The left aileron is bonded from two lengths. This note covers the outer one, from 960 to 1,400 mm off the aircraft's centre line.

At 960 it butts against the inner length, which carries the drive and has a 3.3 mm hole through its 2 mm end wall, 26 mm behind the hinge line; the space behind that wall is hollow. The two must not be twisted against each other. The wing's chord falls from 203 mm at 960 to 150 at 1,400, 12 % thick, and the hinge line is at 76 % of it. The hinge is one 2 mm carbon rod through both lengths. The wing's lugs, 4 mm wide, stand at 1,130 and 1,320; the lug that locates the aileron sideways is far inboard, at 580. Stock bushes are 3.5 mm outside and 3 mm long.

Travel is 20° each way. The whole aileron sees about 0.16 N·m of air load, roughly half of it here. Keep it light, because it hangs behind its hinge. Quantity: 100 a year.

With less than 0.1 N·m on it, this length can be as thin as the process allows. It is a hollow, painted shell of sintered PA12 with a 0.8 mm skin, 440 mm long.

- A 3 mm peg, 3 mm long, enters the inner length's hole. Together with the hinge rod, 26 mm away, it fixes the angle between the two while the glue sets.
- Both 2 mm end walls are open behind the hinge, so the powder comes out. At the joint the opening stops 23 mm behind the hinge and leaves a wall for the peg to stand on.
- Each lug has its own slot, with a knuckle and a bush beside it. The side play is about 3 mm at 1,130 and 4 mm at 1,320. It grows with the distance from the locating lug at 580, because errors in length add up on the way.
- The nose is round about the hinge, so the gap to the wing doesn't change over the 40° of travel.

The part in build123d (millimetres):

```python
"""Aileron end left."""

import functools
import math
from build123d import *

SKIN = 0.8
RIB = 1
END_RIB = 2
LEAD_IN = 0.5
FIT = 0.3  # of a sintered or laser-cut hole over what is bonded or slides in it
INCIDENCE = 4
DIHEDRAL = 1
SWEEP = 1.2  # of the leading edge, aft; the spar and the trailing edge sweep forward. The neutral point lies 114 behind the root's nose
JOINT_X = 505
PANEL_SPLIT = 960
TIP_X = 1420
CHORDS = [(0, 280), (JOINT_X, 258), (TIP_X, 148)]  # 0.66 m2
EDGE = 0.9
HINGE_GAP = 0.6
HINGE_ROD = 2
LUG_WIDTH = 4
LUG_RADIUS = 3
KNUCKLE = 4
HINGE_BUSH = (3.5, 3)
LUG_PLAY, LUG_FLOAT = 0.5, 0.005  # the first lug of each surface locates it; the others float by this share of their distance from it
AILERON_SPAN = (527, 1400)
AILERON_LUGS = (580, 770, 935, 1130, 1320)
AILERON_PEG, AILERON_PEG_AFT = 3, 26
HORN = 2
HORN_FOOT = (3.5, 16)
BOOM_X = 300
BOOM = 20
SOCKET = 24


def tan(degrees):
    return math.tan(math.radians(degrees))


def cos(degrees):
    return math.cos(math.radians(degrees))


def sin(degrees):
    return math.sin(math.radians(degrees))


def frame(origin, x_dir, up=(0, 0, 1)):
    x = Vector(x_dir).normalized()
    return Plane(origin, x, Vector(up) - x * x.dot(Vector(up))).location


def bar(x, y, z, at=Location()):
    """A block between two values of each coordinate."""
    return Solid.make_box(x[1] - x[0], y[1] - y[0], z[1] - z[0], Plane((x[0], y[0], z[0]))).moved(at)


def rod(d, start, end, at=Location()):
    way = Vector(end) - Vector(start)
    return Solid.make_cylinder(d / 2, way.length, Plane(start, z_dir=way)).moved(at)


def peg(d, root, tip, at=Location()):
    """A rod with a lead-in at its tip."""
    body = rod(d, root, tip)
    return body.chamfer(LEAD_IN, None, body.edges().filter_by(GeomType.CIRCLE).sort_by_distance(tip)[:1]).moved(at)


def half(size):
    return (-size / 2, size / 2)


class Foil:
    """A lifting surface along +x with its origin at the root's leading edge: four-digit sections, a blunt trailing edge and a hinge line."""

    def __init__(self, chords, thickness, camber, hinge_at, sweep=0, dihedral=0, incidence=0):
        self.chords, self.thickness, self.camber, self.hinge_at = chords, thickness, camber, hinge_at
        self.sweep, self.dihedral, self.incidence = sweep, dihedral, incidence

    def chord(self, x):
        (x0, c0), (x1, c1) = self.chords[:2] if x <= self.chords[1][0] else self.chords[-2:]
        return c0 + (c1 - c0) * (x - x0) / (x1 - x0)

    def point(self, x, aft, up):
        turn = self.incidence
        return Vector(x, aft * cos(turn) + up * sin(turn) + x * tan(self.sweep), up * cos(turn) - aft * sin(turn) + x * tan(self.dihedral))

    def heights(self, chord, f):
        """Camber and half thickness at the fraction f of the chord."""
        camber = (0.8 * f - f * f) / 0.16 if f < 0.4 else (0.2 + 0.8 * f - f * f) / 0.36
        thick = 0.2969 * math.sqrt(f) - 0.126 * f - 0.3516 * f**2 + 0.2843 * f**3 - 0.1036 * f**4
        return chord * self.camber * camber, chord * 5 * self.thickness * thick + f * EDGE / 2

    def middle(self, x, f):
        return self.point(x, f * self.chord(x), self.heights(self.chord(x), f)[0])

    def skin(self, x, s, inset=0, chord=None):
        """s runs from -1 under the trailing edge through 0 at the nose to 1 above the trailing edge."""
        chord = chord or self.chord(x)

        def on(t):
            camber, thick = self.heights(chord, t * t)
            return self.point(x, chord * t * t, camber + math.copysign(thick, t))

        way = (on(s + 1e-4) - on(s - 1e-4)).normalized()
        return on(s) + Vector(0, way.Z, -way.Y) * inset

    def curve(self, x, start, end, inset=0, count=28, chord=None):
        return Edge.make_spline([self.skin(x, start + (end - start) * k / count, inset, chord) for k in range(count + 1)], parameters=list(range(count + 1)))

    def section(self, x, inset=0, chord=None):
        end = math.sqrt(1 - max(inset, 0) * 10 / (chord or self.chord(x)))
        edge = self.curve(x, -end, end, inset, chord=chord)
        return Wire([edge, Edge.make_line(edge @ 1, edge @ 0)])

    def body(self, x0, x1, inset=0):
        return Solid.make_loft([self.section(x0, inset), self.section(x1, inset)], ruled=True)

    def hinge(self, x):
        return self.middle(x, self.hinge_at)

    def nose_radius(self, x):
        return self.heights(self.chord(x), self.hinge_at)[1]

    def hinge_frame(self, x):
        """On the hinge line: x along it, y aft."""
        return frame(self.hinge(x), self.hinge(x + 1) - self.hinge(x), (0, sin(self.incidence), cos(self.incidence)))

    def by_hinge(self, x, aft, up):
        return self.hinge(x) + self.point(0, aft, up)

    def cove(self, x0, x1, grow=0):
        """The room of a control surface; with grow, that and the rear spar's wall."""

        def outline(x):
            radius = self.nose_radius(x) + HINGE_GAP + grow
            lip = radius - (0.7 if grow else 2 * HINGE_GAP)
            ahead = -math.sqrt(radius**2 - lip**2)
            corners = [self.by_hinge(x, *p) for p in ((ahead, lip), (ahead, 20), (90, 20), (90, -20), (ahead, -20), (ahead, -lip))]
            return Wire([Edge.make_three_point_arc(corners[-1], self.by_hinge(x, -radius, 0), corners[0]), *map(Edge.make_line, corners, corners[1:])])

        return Solid.make_loft([outline(x0), outline(x1)], ruled=True)

    def surface(self, x0, x1, inset=0):
        """A control surface: the section behind the hinge, with a round nose."""

        def outline(x):
            start, end = math.sqrt(self.hinge_at), math.sqrt(1 - inset * 10 / self.chord(x))
            upper, lower = self.curve(x, start, end, inset, 4), self.curve(x, -end, -start, inset, 4)
            nose = Edge.make_three_point_arc(lower @ 1, self.by_hinge(x, inset - self.nose_radius(x), 0), upper @ 0)
            return Wire([upper, Edge.make_line(upper @ 1, lower @ 0), lower, nose])

        return Solid.make_loft([outline(x0), outline(x1)], ruled=True)

    def underside(self, x, y, along=(1, 0, 0)):
        """The plane that touches the lower skin at x, y; its z points into the wing."""
        s = -0.7
        for _ in range(5):
            s = -math.sqrt(s * s + (y - self.skin(x, s).Y) / self.chord(x))
        at = self.skin(x, s)
        normal = (self.skin(x + 1, s) - at).cross(self.skin(x, s - 0.01) - self.skin(x, s + 0.01)).normalized()
        return frame(at, Vector(along) - normal * normal.dot(Vector(along)), normal)

    def rib(self, x0, thick, windows=((0.13, 0.14), (0.48, 0.15), (0.64, 0.11))):
        """A rib with oval windows, each given by its middle and length as fractions of the chord."""
        chord = self.chord(x0)
        with BuildPart() as rib:
            with BuildSketch(Plane.YZ.offset(x0)):
                with Locations((chord / 2, 0)):
                    Rectangle(2 * chord, 120)
                for f, length in windows:
                    with Locations((self.middle(x0, f).Y, self.middle(x0, f).Z)):
                        Ellipse(length * chord / 2, 0.68 * self.heights(chord, f)[1], rotation=-self.incidence, mode=Mode.SUBTRACT)
            extrude(amount=thick)
        return rib.part

    def stringers(self, x0, x1, fractions, depth, skin=1):
        """Webs along the span, which keep the upper skin (1) or the lower one (-1) from buckling."""

        def outline(x, f):
            top = self.heights(self.chord(x), f)[1]
            return Wire.make_polygon([self.middle(x, f) + (0, aft, skin * (top + up)) for aft, up in ((-RIB / 2, -depth), (RIB / 2, -depth), (RIB / 2, 5), (-RIB / 2, 5))])

        return [Solid.make_loft([outline(x0, f), outline(x1, f)], ruled=True) for f in fractions]


WING = Foil(CHORDS, 0.12, 0.022, 0.76, SWEEP, DIHEDRAL, INCIDENCE)


def along_hinge(foil, d, x0, x1):
    return rod(d, foil.hinge(x0), foil.hinge(x1))


def side_play(x, lugs):
    """Along the hinge, between a surface and the shell at x."""
    return round(LUG_PLAY + LUG_FLOAT * abs(x - lugs[0]), 1)


def knuckle_bush(foil, x, lugs):
    """The inner end of the bush in the knuckle outboard of that lug."""
    return foil.hinge_frame(x) * Pos(LUG_WIDTH / 2 + side_play(x, lugs), 0, 0)


def bush_seat(at, open_end):
    """The bush is bonded in it with the waxed hinge rod through all of them, which lines them up."""
    return rod(HINGE_BUSH[0] + FIT, (min(open_end, 0), 0, 0), (HINGE_BUSH[1] + max(open_end, 0), 0, 0), at)


def control_surface(foil, x0, x1, lugs, link=None, boom=None):
    """A hollow surface with a knuckle beside each hinge lug, a slot for its horn, and a trough where a boom passes over it."""
    own = [x for x in lugs if x0 < x < x1]
    slots = [(x, LUG_WIDTH + 2 * side_play(x, lugs)) for x in own] + ([(BOOM_X, SOCKET + 3)] if boom else [])
    slot = lambda x, width, grow: bar(half(width + 2 * KNUCKLE * grow / RIB), (-15, LUG_RADIUS + 0.7 + grow), half(30), foil.hinge_frame(x))
    trough = lambda grow: rod(BOOM + 2 + 2 * grow, (0, 70, 0), (0, 170, 0), boom)

    def window(x):
        """Both ends are open behind the hinge, so that a lance blows the powder out from end to end."""
        at, radius = foil.hinge_frame(x), foil.nose_radius(x)
        middle, end = LUG_RADIUS + radius, AILERON_PEG_AFT - AILERON_PEG if x == PANEL_SPLIT else 90
        room = rod(2 * radius, (-9, middle, 0), (9, middle, 0), at).fuse(bar(half(16), (middle + 0.5, end), half(30), at))
        return foil.surface(x - 4, x + 4, max(SKIN + 0.6, radius / 4)) & room

    with BuildPart() as room:
        add(foil.surface(x0 + END_RIB, x1 - END_RIB, SKIN))
        add([slot(x, width, RIB) for x, width in slots], mode=Mode.SUBTRACT)
        if link:
            add(bar(half(HORN + 4), (-15, 18), half(30), link), mode=Mode.SUBTRACT)
        if boom:
            add(trough(RIB), mode=Mode.SUBTRACT)
    with BuildPart() as surface:
        add(foil.surface(x0, x1))
        add([slot(x, width, 0) for x, width in slots], mode=Mode.SUBTRACT)
        if boom:
            add(trough(0), mode=Mode.SUBTRACT)
        add([window(x) for x in (x0, x1)], mode=Mode.SUBTRACT)
        add(room.part, mode=Mode.SUBTRACT)
        add([along_hinge(foil, HINGE_ROD + FIT, x0 - 1, x1 + 1), *[bush_seat(knuckle_bush(foil, x, lugs), -1) for x in own]], mode=Mode.SUBTRACT)
        if link:
            add([bar(half(HORN + FIT), (HORN_FOOT[0] - FIT / 2, HORN_FOOT[1] + FIT / 2), (-20, 1), link), bar(half(HORN + FIT), (-3.2, 4), (-20, -5), link)], mode=Mode.SUBTRACT)
    return surface.part


AILERON_PEG_AT = Pos(WING.middle(PANEL_SPLIT, WING.hinge_at + AILERON_PEG_AFT / WING.chord(PANEL_SPLIT)))


@functools.cache
def make_aileron_end_left():
    with BuildPart() as aileron:
        add(control_surface(WING, PANEL_SPLIT, AILERON_SPAN[1], AILERON_LUGS))
        add(peg(AILERON_PEG, (1, 0, 0), (-3, 0, 0), AILERON_PEG_AT))
    return aileron.part


result = make_aileron_end_left()
```
